Fume pick-up for a soldering machine, 200 a year. It draws smoke from the joint and catches solder drops that an air jet blows off the tip.

It sits in a 32.4 mm bore through a 10 mm upright plate, held there by a screw from above. Take the bore's axis in the plate's front face as datum. Behind the plate a 32 mm hose with an 18 mm cuff and a clip goes on.

In front, the iron stands upright, its axis 59 mm from the plate. It is up to 24 mm across and strokes 50 mm. The raised tip is 42 mm below the datum, at up to 550 °C, and drops fly from it toward the plate, rising at about 22°. A solder tube crosses underneath, its top 56 mm below the datum. Flow is about 32 m³/h.

The mouth must face the tip from behind without touching iron or solder tube. A 32 × 2 mm tube of 304 fits hose and plate directly and stands hot drops. It runs straight through the plate, then bends 90° down on a 36 mm radius. That is barely more than the tube's diameter, hence the 2 mm wall and a mandrel bend.

The front of the downward leg is milled away on a plane leaning 5°. This opens a mouth about 50 mm high toward the iron, and drops rising from the tip enter near its middle. The cut edge stays at least 18 mm from the iron's axis, and the lower end stops 55 mm below the datum, 1 mm over the solder tube.

The straight tail is 48 mm: 11 to the plate's rear face, 18 for the cuff, and the rest for reaching the clip. The 28 mm bore gives 14 m/s at the stated flow.

CAD program (FreeCAD, mm):

```python
"""Duct. Origin: on the axis, where the elbow begins, 1 mm in front of the plate's front face; y runs toward the hose, z up."""

import FreeCAD as App
import Part
from FreeCAD import Vector

X = Vector(1, 0, 0)
Y = Vector(0, 1, 0)
DUCT_D = 32
DUCT_WALL = 2
DUCT_R = 36
DUCT_TAIL = 48
DUCT_DROP = 19
DUCT_MOUTH, DUCT_SLANT = 35, 5  # the cut: how far before the elbow's start at the lip, and its lean


def disc(radius):
    return Part.Face(Part.Wire(Part.makeCircle(radius, Vector(0, 0, 0), Y)))


ring = disc(DUCT_D / 2).cut(disc(DUCT_D / 2 - DUCT_WALL)).Faces[0]
centre = Vector(0, 0, -DUCT_R)

tail = ring.extrude(Y * DUCT_TAIL)
elbow = ring.revolve(centre, X, 90)
drop = ring.rotated(centre, X, 90).extrude(Vector(0, 0, -DUCT_DROP))
duct = tail.multiFuse([elbow, drop]).removeSplitter()

# everything in front of the slanted mouth goes
front = Part.makeBox(100, 100, 200, Vector(-50, -100, -100))
front.Placement = App.Placement(
    Vector(0, -DUCT_MOUTH, -DUCT_R - DUCT_DROP), App.Rotation(X, DUCT_SLANT)
)
duct = duct.cut(front)

result = duct
Part.show(result)
```
